Inside a hollow robot joint, a harness must pass a motor shaft that spins at 2,400 rpm. We need a liner that turns slowly with the joint's output and also carries the output's encoder ring at the far end. Distances run from the reducer's output face back toward the motor.
- Output: recess 49 mm across and 3 mm deep, open to 44.2 mm behind. The next link has a 49 mm bore in front of the face and must be centred by this piece.
- Motor shaft: bore 21.5 mm, no contact allowed.
- Steadying ball bearing, 20 x 27 x 4 mm: from 114.7 to 118.7 mm.
- Encoder ring, bore 19 mm, 2.5 mm thick: front at 120 mm, adjustable by 0.8 mm either way with shims.
- Harness: fitted plugs need a clear 17 mm.
- Load: only the harness's twist, ±180°.
- Make 400 a year, two per arm.

Almost no load acts here; the room between plugs and motor shaft sets the section. A 20 mm outside leaves 0.75 mm to the spinning shaft, and a 17.5 mm bore passes the plugs, so the wall is 1.25 mm. It is turned from 6061-T6 in one piece and anodised.

At the output end a collar 6 mm long does two jobs. Half of it lies in the reducer's recess and half stands out to centre the next link. It is 0.03 mm under 49 mm, so it slides in by hand with room for retaining compound. The mouth is chamfered 1 mm, so the harness doesn't rub on an edge.

At the other end the tube steps down to 19.02 mm, a light press for the encoder ring. The shoulder lies at 119.2 mm, so a shim pack of 0.8 mm puts the ring at its nominal 120 mm and there is room to adjust both ways. The tube ends 0.5 mm past the ring, at 123 mm. A sharp edge on the bore there could nick the wires as the harness is pulled through, so it is chamfered 0.2 mm. The wall is 0.76 mm at that end, and with the 0.3 mm chamfer outside it keeps a flat of 0.26 mm.

CAD program (CadQuery, mm):

```python
"""Cable tube 32. Z points out of the reducer's output face, which lies at z = 25."""

import cadquery as cq

FIT = 0.015
K5 = 0.004
LIGHT_PRESS = 0.012  # on the radius, of the encoder ring
LEAD_IN = 0.5
TUBE, TUBE_BORE = 20, 17.5
OUT_Z = 25  # the reducer's output face
BRAKE_BACK = -87.5  # the encoder ring's place is measured from here
PILOT_R = 24.5  # the collar centres the next link on the output
PILOT_L = 3
ENCODER_T = 2.5
OUTPUT_RING_Z = 7.5
TUBE_STEP = 0.5
SHIM = 0.8

tube, step = TUBE / 2 - K5, BRAKE_BACK - OUTPUT_RING_Z + SHIM  # h6 in its bearing
nose, end = TUBE / 2 - TUBE_STEP + LIGHT_PRESS, step - SHIM - ENCODER_T - LEAD_IN

collar = (
    cq.Workplane("XY", origin=(0, 0, OUT_Z - PILOT_L))
    .circle(PILOT_R - FIT)
    .extrude(2 * PILOT_L)
    .edges("%CIRCLE")
    .chamfer(LEAD_IN)
)
shank = (
    cq.Workplane("XY", origin=(0, 0, step))
    .circle(tube)
    .extrude(OUT_Z - PILOT_L - step)
    .faces("<Z")
    .edges()
    .chamfer(0.15)
)
ring_seat = (
    cq.Workplane("XY", origin=(0, 0, end))
    .circle(nose)
    .extrude(step - end)
    .faces("<Z")
    .edges()
    .chamfer(0.3)
)

result = (
    collar.union(shank)
    .union(ring_seat)
    .faces(">Z")
    .workplane(origin=(0, 0, 0))
    .hole(TUBE_BORE)
    .faces(">Z")
    .edges(cq.selectors.RadiusNthSelector(0))
    .chamfer(1)
    .faces("<Z")
    .edges(cq.selectors.RadiusNthSelector(0))
    .chamfer(0.2)
)
```
